Two metal frames in a flooded robot head are tied together by six M5 screws. On each tie, this part fills the distance between a metal rod's end and the rear frame, and also locates a plastic plate.

- Rod end to rear frame: 46 mm. The rod is 8 mm across, with an M5 thread in its end.
- The plate is 4 mm thick, lies flush against the rod's end plane and has a 7.0 mm hole at each tie.
- Foam beside the tie leaves a way 8.4 mm wide.
- The M5 screw passes through and is drawn to about 400 N. That force must not fade over the years.
- Behind the rear frame, the screw's 10 mm washer bears on a 3 mm flange of PA12 with a 5.5 mm hole.
- Sea water fills the space. Zinc anodes on the rear frame protect both frames, and their current runs along the ties.
- 240 a year are needed.

If the plastic plate were clamped in the joint, it would creep and the screw would lose its force. So the front 4.3 mm is turned down to a 6.8 mm spigot, which passes through the plate's hole and meets the rod metal on metal. A spigot of 4 mm, as long as the plate is thick, would not be sure to: plastic sheet may be 0.2 mm over, and the shoulder would then clamp the plate before the spigot met the rod. At 4.3 mm, a plate of 4 mm has 0.3 mm of end play and one of 4.2 mm still has 0.1 mm, so the plate carries none of the clamping force.

The smallest contact is the spigot's end, from 5.2 to 6.4 mm across inside its chamfer: 400 N / 10.9 mm² = 37 MPa, low for 6061-T6.

The PA12 flange under the screw's washer stays in the joint. At 400 N / 55 mm² = 7 MPa it creeps, so the force will still fade, and this part can't prevent that. The flange needs a 7.0 mm hole at each tie, with an aluminium sleeve in it, 6.8 mm across with a 5.2 mm bore and filed flush, to carry the force to the rear frame. The model holds only the spacer, and has neither this hole nor the sleeve yet.

The body is 8 mm across, the same as the rod, so both come from one bar size. A 5.2 mm bore clears the screw and is drilled from both ends, as it is long for its width. Anodising protects it in sea water. It also insulates, so both end faces, and the seats they meet on the rod and the rear frame, are scraped bare before assembly; otherwise the anodes may not protect the front frame.

CAD program (CadQuery, mm):

```python
"""Spacer."""

import cadquery as cq

FRAME_X = 101
FRAME_T = 4
BAY_X = FRAME_X + FRAME_T
REAR_X = 251
ROD_D = 8
POD_L = 100
PLATE_X = BAY_X + POD_L
PLATE_T = 4

EDGE = 0.4
SPACER_L = REAR_X - PLATE_X
SPACER_BORE = 5.2
SPIGOT_D = 6.8
SPIGOT_L = PLATE_T + 0.3  # sheet may be 0.2 over, and must not be clamped
SPACER = [(SPIGOT_D / 2 - 0.2, 0), (SPIGOT_D / 2, 0.2), (SPIGOT_D / 2, SPIGOT_L), (ROD_D / 2, SPIGOT_L), (ROD_D / 2, SPACER_L - EDGE), (ROD_D / 2 - EDGE, SPACER_L)]

# its spigot passes the pod plate, so that the tie rod clamps metal on metal
spacer = (
    cq.Workplane("XZ")
    .polyline([(SPACER_BORE / 2, 0), *SPACER, (SPACER_BORE / 2, SPACER_L)])
    .close()
    .revolve(360, (0, 0), (0, 1))
)

result = spacer
```
